A boom 3.5 m long carries hoses over a robot track and has to part from its post for transport. This part forms the joint, one on each side of it. From the joint's centre, the post is a 140 mm square steel tube that ends 70 mm above, and the boom is a steel tube 80 wide and 120 high. Boom, rail, trolleys and hoses bend the joint downward with about 1.5 kN m. A 3 mm rope, running along the boom, passes 90 mm to one side at centre height and mustn't rub. With two in each installation, the yearly need is 300.

Both tubes are weldable steel, so a plate welded to each, with screws between, is the simplest joint that comes apart. One plate serves both sides: laser cut from 15 mm S235, 236 wide and 140 high, flush with the post's top.

The four holes for M16 stand at ±95 across, outside the post's 70 mm half width, so nuts can be turned behind the plate. Vertically they are at ±45.

About the lower pair, 1.5 kN m pulls each upper screw with 1,500 / 0.09 / 2 = 8.3 kN. That force acts 55 mm outside the boom's wall. Over half the plate's height it bends the steel to 8,300 × 55 / (70 × 15² / 6) = 174 MPa, below the 235 MPa yield.

A 10 mm hole at −90 lets the rope through with 3.5 mm to spare all round.

The model, in build123d:

```python
"""Boom flange."""

import math
from collections import namedtuple
from build123d import *

CLEARANCE = {3: 3.4, 4: 4.5, 5: 5.5, 6: 6.6, 8: 9, 10: 11, 12: 13.5, 16: 17.5, 20: 22}
COUNTERBORE = {4: 8, 5: 10, 6: 11, 8: 14, 10: 18, 12: 20, 16: 26, 20: 33}
CUT = Mode.SUBTRACT


def grid(xs, ys):
    return [(x, y) for x in xs for y in ys]


def corners(x0, x1, y0, y1, r):
    return [(x1 - r, y1 - r, r), (x0 + r, y1 - r, r), (x0 + r, y0 + r, r), (x1 - r, y0 + r, r)]


def grown(discs, by):
    return [(x, y, r + by) for x, y, r in discs]


def tangents(discs):
    """The straights of a band laid anticlockwise round discs (x, y, r): start, end and outward direction of each."""
    runs = []
    for (x0, y0, r0), (x1, y1, r1) in zip(discs, discs[1:] + discs[:1]):
        out = math.atan2(y1 - y0, x1 - x0) - math.acos((r0 - r1) / math.hypot(x1 - x0, y1 - y0))
        c, s = math.cos(out), math.sin(out)
        runs.append(((x0 + r0 * c, y0 + r0 * s), (x1 + r1 * c, y1 + r1 * s), out))
    return runs


def band(discs):
    """The face inside that band."""
    runs, edges = tangents(discs), []
    for k, (x, y, r) in enumerate(discs):
        half = runs[k - 1][2] + (runs[k][2] - runs[k - 1][2]) % math.tau / 2
        edges += [Edge.make_three_point_arc(runs[k - 1][1], (x + r * math.cos(half), y + r * math.sin(half)), runs[k][0]), Edge.make_line(*runs[k][:2])]
    return Face(Wire(edges))


def pad(discs, z0, z1, at=Plane.XY, mode=Mode.ADD, draft=0):
    """The band's face extruded from z0 to z1, narrowing by the draft."""
    if draft:
        narrow = grown(discs, -abs(z1 - z0) * math.tan(math.radians(draft)))
        loft([at.offset(z0) * band(discs), at.offset(z1) * band(narrow)], ruled=True, mode=mode)
    else:
        extrude(at.offset(z0) * band(discs), z1 - z0, dir=at.z_dir, mode=mode)


def turn(outline, at=Plane.XY, mode=Mode.ADD):
    """An outline of (diameter, z), closed along the axis and revolved about it."""
    points = [(0, outline[0][1])] * bool(outline[0][0]) + [(d / 2, z) for d, z in outline] + [(0, outline[-1][1])] * bool(outline[-1][0])
    with BuildSketch(Plane(at.origin, at.x_dir, -at.y_dir)) as half:
        Polygon(*points, align=None)
    revolve(half.sketch, Axis(at.origin, at.z_dir), mode=mode)


Holes = namedtuple("Holes", "at spots d depth kind m thread sink pitch seat", defaults=(0, 0))


def clear(at, spots, m, grip, sink=0):
    """Screw holes; the plane is the heads' seat, sunk so far under the face."""
    return Holes(at, spots, CLEARANCE[m], grip, "through", m, 0, sink)


def plain(at, spots, d, depth, kind="through"):
    return Holes(at, spots, d, depth, kind, 0, 0, 0)


def drill(*sets):
    for h in sets:
        outline = [(h.seat or COUNTERBORE[h.m], z) for z in (h.sink, 0)] if h.sink else []
        outline += [(h.m, 0), (h.m, -h.thread)] if h.thread else []
        if h.depth > h.thread:
            outline += [(h.d, -h.thread), (h.d, -h.depth)]
        if h.kind in ("blind", "dowel"):
            outline.append((0, -h.depth - h.d / 2 / math.tan(math.radians(59))))
        with BuildPart() as bit:
            turn(outline)
        add([h.at * Pos(*spot) * bit.part.solid() for spot in h.spots], mode=CUT)


POST_W = 140
SHEAVE_RISE = 20
ROPE_X = -POST_W / 2 - SHEAVE_RISE
BOOM_FLANGE, BOOM_FLANGE_T = corners(-118, 118, -70, 70, 6), 15
BOOM_FLANGE_HOLES = clear(Plane.XY.offset(BOOM_FLANGE_T), grid((-95, 95), (-45, 45)), 16, BOOM_FLANGE_T)
ROPE_WAY = plain(Plane.XY.offset(BOOM_FLANGE_T), [(ROPE_X, 0)], 10, BOOM_FLANGE_T)

with BuildPart() as flange:
    pad(BOOM_FLANGE, 0, BOOM_FLANGE_T)
    drill(BOOM_FLANGE_HOLES, ROPE_WAY)

result = flange.part
```
